- Upper half of the watertight motor housing in a pool robot; it holds the pump motor upright, shaft up. 40,000 a year.
- Datum: mid-width, midway between axles, 2 mm above the floor; y rearward, z up.
- Tub below: joint at z 80, room 134 × 74 mm, y 34 to 108, with a 3 mm O-ring round it and twelve 3.5 mm screws: at x ±19 and ±57, y 23 and 119, and at x ±78, y 45 and 97.
- Pump motor: 52 mm diameter, 85 mm long, face at z 210, y 77; four M4 shoulder screws on a 35 mm circle, each with an O-ring. Shaft 8 mm, pilot 21.9 × 2 mm, seal 22 × 7 mm.
- Flow guide: two screws at x ±40.5, y 77, seated at z 231.
- Circuit board, 116 × 56 mm: four screws at x ±53, y 46 and 92, hung at z 83.6.
- Cable socket: M16 stud with a flat, in the side wall toward −x, at y 77, z 115.
- A basket stands ahead, its back at y 15 beside the joint and y 25 at z 210.
- Water pressure: 39 kPa, at 4 m.

At 4 m the water presses on every wall, so stiffness rules. Glass-filled PP takes up little water and creeps less than plain PP. The tower round the motor has 3 mm walls and large corners. Taken as a clamped strip, its 90 mm side sees 0.039 × 90² / (2 × 3²) = 18 MPa.

Tower, roof and flange are one moulding, so the only long joint is the one at the tub. The 4 mm flange reaches 15 mm out, which puts the screws outside the O-ring. A short spigot centres the cover in the tub.

The top wall is 4 mm thick. A boss on it holds the shaft seal, and four smaller ones have counterbores that squeeze the screws' O-rings radially. Two posts carry the flow guide, and four inside carry the board.

The socket's hole has a flat, so the socket can't turn when the cable is screwed on. One slide forms that hole.

The model, in build123d:

```python
"""Block cover."""

import math
from build123d import *

SIDES = (1, -1)
DRAFT = math.tan(math.radians(1))
FINE_DRAFT = math.tan(math.radians(0.6))
COVER_SCREW = (3.5, 13, 6.6, 2.9, 2.7)
SMALL_SCREW = (2.9, 9.5, 5.5, 2.4, 2.3)
BLOCK = (67, 34, 108, 8)  # room at the joint: half width, front, back, corner
BLOCK_WALL = 3
BLOCK_JOINT_Z, BLOCK_ROOF_Z, TOWER_Z = 80, 97, 210
BLOCK_FLANGE = 15
FLANGE_T = 4
BLOCK_SCREWS = [(x, y) for x in (-57, -19, 19, 57) for y in (23, 119)] + [(x, y) for x in (-78, 78) for y in (45, 97)]
TOWER = (45, 28.5, 17)  # room: half width, half depth, corner
PUMP_Y = 77
MOTOR_PCD = 35
SEAL_D = 22
SEAL_W = 7
PILOT_H = 2
MOTOR_WALL, SEAL_SEAT = 4, PILOT_H + SEAL_W + 1
GLAND_Z, GLAND_D, GLAND_FLAT = 115, 16, 1
BOARD = (116, 56, 1.6)
BOARD_AT = (0, 69, 82)
BOARD_HOLES = [(x, y) for x in (-53, 53) for y in (-23, 23)]
GUIDE_Z = 231
GUIDE_SCREW_X = 40.5
SHOULDER = (5, 6)
SCREW_GLAND = (7.3, 2.6)
SOCKET = (20, 4, 15)


def sharp(points):
    return [(*p, 0)[:3] for p in points]


def polar(r, degrees, centre=(0, 0)):
    return centre[0] + r * math.cos(math.radians(degrees)), centre[1] + r * math.sin(math.radians(degrees))


def outline(points, plane=Plane.XY):
    """A closed wire. Among corners (u, v, blend), eased over that length, a point (u, v) pulls the run between two of them into a curve."""
    if all(len(p) == 2 for p in points):
        points = sharp(points)
    at = [plane.from_local_coords(p[:2]) for p in points]
    count, corners, edges = len(at), [k for k, p in enumerate(points) if len(p) == 3], []

    def eased(k, way):
        return at[k] + (at[(k + way) % count] - at[k]).normalized() * points[k][2]

    for k, j in zip(corners, corners[1:] + corners[:1]):
        pulls = [at[i % count] for i in range(k + 1, j if j > k else j + count)]
        edges.append(Edge.make_bezier(eased(k, 1), *pulls, eased(j, -1)) if pulls else Edge.make_line(eased(k, 1), eased(j, -1)))
        if points[j][2]:
            edges.append(Edge.make_bezier(eased(j, -1), at[j], eased(j, 1)))
    return Wire(edges)


def spot(x, y):
    return Plane((x, y, 0))


def block(x0, x1, y0, y1, z0, z1):
    (x0, x1), (y0, y1), (z0, z1) = sorted((x0, x1)), sorted((y0, y1)), sorted((z0, z1))
    return Solid.make_box(x1 - x0, y1 - y0, z1 - z0, Plane((x0, y0, z0)))


def frame(half, y0, y1, corner, z, grow=0.0):
    """A level rectangle with round corners, centred across the robot."""
    with BuildSketch(Plane((0, (y0 + y1) / 2, z))) as plan:
        RectangleRounded(2 * (half + grow), y1 - y0 + 2 * grow, corner + grow)
    return plan.sketch.face().outer_wire()


def tub(size, z0, z1, grow=0.0, draft=DRAFT):
    """A round-cornered box (half width, front, back, corner) that narrows from z0 to z1."""
    return Solid.make_loft([frame(*size, z0, grow), frame(*size, z1, grow - draft * abs(z1 - z0))], True)


def turned(profile, plane=Plane.XY):
    """A half section (r, z) revolved about the plane's normal."""
    return Solid.revolve(Face(outline(profile, Plane.XZ)), 360, Axis.Z).moved(plane.location)


def peg(r, z0, z1, plane=Plane.XY, draft=0.0):
    """A round pin or hole from z0 to z1; with draft it narrows on the way."""
    return turned([(0, z0), (r, z0), (r - draft * abs(z1 - z0), z1), (0, z1)], plane)


def bore(d, z0, z1, plane=Plane.XY, lead=0.4, draft=0.0):
    """A hole from z0 to z1 with a lead-in at z0; with draft it has its size halfway."""
    way, lean = math.copysign(lead, z1 - z0), draft * abs(z1 - z0) / 2
    return turned([(0, z0 - way), (d / 2 + lean + 2 * lead, z0 - way), (d / 2 + lean, z0 + way), (d / 2 - lean, z1), (0, z1)], plane)


def pilot(screw_size, z0, z1, plane):
    """The cored hole in which a screw forms its thread."""
    return bore(screw_size[4], z0, z1, plane, 0.3, FINE_DRAFT)


MOTOR_SCREWS = [polar(MOTOR_PCD / 2, a) for a in (45, 135, 225, 315)]


def seal_boss(plane):
    """On the wall that a motor's face is screwed to, at z = 0: the boss that holds its pilot and its shaft seal, and one round each screw."""
    return peg(12.95, 1, SEAL_SEAT, plane, DRAFT) + [peg(5.1, 2, SHOULDER[1], plane.shift_origin(plane.from_local_coords(at)), DRAFT) for at in MOTOR_SCREWS]


def seal_holes(plane):
    (d, long), (gland, deep) = SHOULDER, SCREW_GLAND
    hole = [(0, -0.5), (d / 2 + 0.1, -0.5), (d / 2 + 0.1, long - deep), (gland / 2, long - deep), (gland / 2, long - 0.4), (gland / 2 + 0.25, long + 0.05), (0, long + 0.05)]
    return [bore(SEAL_D, SEAL_SEAT, -0.5, plane, 0.5), *[turned(hole, plane.shift_origin(plane.from_local_coords(at))) for at in MOTOR_SCREWS]]


def tower(grow):
    half, deep, corner = TOWER
    return tub((half, PUMP_Y - deep, PUMP_Y + deep, corner), BLOCK_ROOF_Z - 2, TOWER_Z + grow * MOTOR_WALL / BLOCK_WALL, grow, FINE_DRAFT)


def gland_plane():
    """On the outside of the tower's right wall, looking out; y is up."""
    return Plane((-TOWER[0] - BLOCK_WALL + (GLAND_Z - BLOCK_ROOF_Z + 2) * FINE_DRAFT, PUMP_Y, GLAND_Z), x_dir=(0, -1, 0), z_dir=(-1, 0, FINE_DRAFT))


def gland_flat(play):
    """What the flat takes off the socket's stud and off its hole, so that it can't turn."""
    return block(-GLAND_D, GLAND_D, -GLAND_D, GLAND_FLAT - GLAND_D / 2 - play, -SOCKET[2] - 1, 2 * bool(play))


face = Plane((0, PUMP_Y, TOWER_Z))
lip = 1.9
posts = [spot(BOARD_AT[0] + x, BOARD_AT[1] + y) for x, y in BOARD_HOLES]
board_top = BOARD_AT[2] + BOARD[2]
with BuildPart() as part:
    add(tub(BLOCK, BLOCK_JOINT_Z, BLOCK_JOINT_Z + FLANGE_T, BLOCK_FLANGE))
    add(tub(BLOCK, BLOCK_JOINT_Z + 1, BLOCK_ROOF_Z + BLOCK_WALL, BLOCK_WALL - lip + 0.2))
    add(tub(BLOCK, BLOCK_JOINT_Z + 1, BLOCK_JOINT_Z - 2, -0.15, 5 * DRAFT))
    add([tower(BLOCK_WALL), seal_boss(face)])
    add([peg(3.8, TOWER_Z + 1, GUIDE_Z, spot(s * GUIDE_SCREW_X, PUMP_Y), DRAFT) for s in SIDES])
    add([tub(BLOCK, BLOCK_JOINT_Z - 3, BLOCK_ROOF_Z, -lip + 0.2), tower(0)], mode=Mode.SUBTRACT)
    add([peg(3.2, BLOCK_ROOF_Z + 1, board_top, at, DRAFT) for at in posts])
    add([pilot(SMALL_SCREW, board_top, board_top + 12, at) for at in posts], mode=Mode.SUBTRACT)
    add([pilot(COVER_SCREW, GUIDE_Z, GUIDE_Z - 16, spot(s * GUIDE_SCREW_X, PUMP_Y)) for s in SIDES], mode=Mode.SUBTRACT)
    add([peg(1.9, BLOCK_JOINT_Z - 1, BLOCK_JOINT_Z + FLANGE_T + 1, spot(*at)) for at in BLOCK_SCREWS], mode=Mode.SUBTRACT)
    add([*seal_holes(face), gland_plane().location * (peg(GLAND_D / 2 + 0.1, -BLOCK_WALL - 1, 1) - gland_flat(0.1))], mode=Mode.SUBTRACT)

result = part.part
```
